The last piece of a 50 kg robot arm: it joins the final reducer to whatever tool the customer fits.

Datum is the tool face, on the axis.
- Tool side to ISO 9409-1-100-6-M8: six M8 on a 100 mm circle, a 63 mm H7 recess, an 8 mm dowel hole on the same circle.
- The reducer's output face lies 20 mm behind. It has a 28 mm spigot, 5 mm long, six M6 threads on a 47 mm circle, and a 6 mm locating pin on that circle, midway between two of them and in line with the dowel hole.
- A gauge pin of 6 mm must enter the rim opposite the dowel hole, 9 mm behind the tool face, to set the axis to zero.

Drive torque peaks at 250 N m, reversing. The M6 screws, of class 12.9, are tightened to 14 kN each. 200 a year.

Six small screws have to pass 250 N m by friction: 6 × 14 kN × 0.15 × 0.0235 m ≈ 296 N m. It holds, but only if the preload stays. Under each head, 14 kN on 44 mm² is about 316 MPa, more than 6061 aluminium would bear, so I choose 42CrMo4.

The piece is turned in two chuckings, 125 mm across and 20 mm thick, then drilled, reamed and tapped. The recess is 6 mm deep. The M6 heads sit in counterbores below its floor, with 7 mm of steel under them, so nothing touches the tool's spigot.

A 28 mm bore centres the flange on the reducer, and the pin only sets its angle. The M8 threads go right through, for the longest grip. The gauge hole enters the rim between two M8 threads. The surface is blackened, which leaves the fits unchanged.

The part in FreeCAD (millimetres):

```python
"""Tool flange."""

import FreeCAD as App
import Part
from FreeCAD import Vector

X = Vector(1, 0, 0)
Z = Vector(0, 0, 1)

FLANGE_OUT = 180
CLEARANCE = {3: 3.4, 4: 4.5, 5: 5.5, 6: 6.6, 8: 9, 10: 11, 12: 13.5, 16: 17.5, 20: 22}
COUNTERBORE = {3: 6.5, 4: 8, 5: 10, 6: 11, 8: 15, 10: 18, 12: 20, 16: 26, 20: 33}
PIN_D = 6
SPIGOT_D = 28
OUTPUT_CIRCLE, OUTPUT_COUNT, OUTPUT_SCREW_D, OUTPUT_GRIP = 47, 6, 6, 7
ZERO_D, ZERO_DEEP = 6, 12
FLANGE_FACE = 160
TOOL_D, TOOL_CIRCLE, TOOL_RECESS, TOOL_RECESS_DEEP, TOOL_DOWEL = 125, 100, 63, 6, 8  # ISO 9409-1-100-6-M8
TOOL_SCREW_COUNT, TOOL_SCREW_D = 6, 8
TOOL_ZERO = Vector(-TOOL_D / 2 - 4, 0, -9)


def ring(z, circle, count, start=0.5):
    return [App.Rotation(Z, 360 * (k + start) / count).multVec(Vector(circle / 2, 0, z)) for k in range(count)]


def turned(points):
    """A solid of revolution from (radius, height) points, about z."""
    corners = [Vector(r, 0, z) for r, z in points]
    return Part.Face(Part.makePolygon(corners + corners[:1])).revolve(Vector(0, 0, 0), Z, 360)


def passing(d, grip, sunk, places):
    """The holes that these screws pass; sunk: the height of the counterbore."""
    holes = []
    for p in places:
        hole = Part.makeCylinder(CLEARANCE[d] / 2, grip + 1, p - Z * (grip + 1))
        holes.append(hole.fuse(Part.makeCylinder(COUNTERBORE[d] / 2, sunk, p)))
    return holes


def through(d, places, deep):
    return [Part.makeCylinder(d / 2, deep + 2, p - Z * (deep + 1)) for p in places]


def zero_hole(place):
    hole = Part.makeCylinder(ZERO_D / 2, ZERO_DEEP, place, X)
    return hole.fuse(Part.makeCone(ZERO_D / 2, 0, 0.3 * ZERO_D, place + X * ZERO_DEEP, X))


TOOL_T = FLANGE_OUT - FLANGE_FACE
TOOL_FLANGE_PROFILE = [(SPIGOT_D / 2, 1 - TOOL_T), (SPIGOT_D / 2 + 1, -TOOL_T), (TOOL_D / 2 - 4, -TOOL_T), (TOOL_D / 2, 4 - TOOL_T), (TOOL_D / 2, -1), (TOOL_D / 2 - 1, 0),
                       (TOOL_RECESS / 2 + 1, 0), (TOOL_RECESS / 2, -1), (TOOL_RECESS / 2, -TOOL_RECESS_DEEP), (SPIGOT_D / 2, -TOOL_RECESS_DEEP)]

output_holes = passing(OUTPUT_SCREW_D, OUTPUT_GRIP, 8, ring(OUTPUT_GRIP - TOOL_T, OUTPUT_CIRCLE, OUTPUT_COUNT))
tool_holes = through(TOOL_SCREW_D, ring(0, TOOL_CIRCLE, TOOL_SCREW_COUNT), TOOL_T)
pins = through(TOOL_DOWEL, ring(0, TOOL_CIRCLE, 1, 0), TOOL_T) + through(PIN_D, ring(0, OUTPUT_CIRCLE, 1, 0), TOOL_T)

result = turned(TOOL_FLANGE_PROFILE).cut(output_holes + tool_holes + pins + [zero_hole(TOOL_ZERO)])
Part.show(result)
```
